Inside the tip of a crane's boom, the hoist rope turns from running along the boom to hanging down. Design the wheel it turns on.

The space is a square tube, 52 mm clear inside both ways, with the axle across its centre. The axle is a fixed sleeve, 25 mm across. A bought composite bush, 25 mm bore, 28 mm outside and 25 mm long, is pressed into your part.

The rope is 5 mm, 7 x 19 construction, and carries 2,225 N. With the boom steeply up it wraps 150 degrees, which puts 4.3 kN on the axle. It must not jump off when slack, and should stay in the middle of the tube. Turning is slow, by hand. Rain and salt get in. 1,000 a year.

The rope wants the largest wheel possible, and the tube allows little. At 49 mm outside, the rim runs 1.5 mm from the tube's walls. A 5 mm rope can't pass that gap, so the upper wall keeps it in the groove where it runs on.

The groove's floor is 38 mm across, so the rope's centre bends to 43 mm, or 8.6 rope diameters. That is small, and the rope will need regular inspection here. The floor has a 3 mm radius to support the rope, and the flanks open at 45 degrees.

The rim is only 16 mm wide, but the 36 mm hub is 50 mm long. It leaves 1 mm at each wall, which keeps the groove central without spacers.

The bush sees 4,300 / (25 x 25) = 7 MPa. Its 28 mm seat has a short lead-in at one end. The part is turned from C45 and zinc plated.

The model, in CadQuery:

```python
"""Tip sheave."""

import math

import cadquery as cq

ROPE_GROOVE = 6
GROOVE_ANGLE = 45
SHEAVE_RIM, SHEAVE_HUB = 16, 36
TIP_SHEAVE_D, TIP_ROOT, TIP_SHEAVE_W = 49, 38, 50  # the tube's wall keeps the rope in the groove
SHEAVE_BUSH, BUSH_LEAD = (25, 28, 25), 0.36  # ISO 3547, in an H7 seat; the seat is led in over 1 mm at one end
d = TIP_SHEAVE_D
root = TIP_ROOT
width = TIP_SHEAVE_W

r, flank, seat = ROPE_GROOVE / 2, math.radians(GROOVE_ANGLE / 2), SHEAVE_BUSH[1] / 2

# rope groove
x, z = root / 2 + r - r * math.sin(flank), r * math.cos(flank)
x_out, z_out = x + d * math.cos(flank), z + d * math.sin(flank)
groove = (
    cq.Workplane("XZ")
    .moveTo(x, z)
    .threePointArc((root / 2, 0), (x, -z))
    .lineTo(x_out, -z_out)
    .lineTo(x_out, z_out)
    .close()
    .revolve(360, (0, 0, 0), (0, 1, 0))
)

lead = cq.Solid.makeCone(seat, seat + BUSH_LEAD, 1, pnt=cq.Vector(0, 0, width / 2 - 1))

sheave = (
    cq.Workplane("XY")
    .circle(SHEAVE_HUB / 2)
    .extrude(width / 2, both=True)
    .union(cq.Workplane("XY").circle(d / 2).extrude(SHEAVE_RIM / 2, both=True))
    .cut(groove)
    .cut(cq.Workplane("XY").circle(seat).extrude(width, both=True))
    .cut(cq.Workplane(obj=lead))
)

result = sheave
```
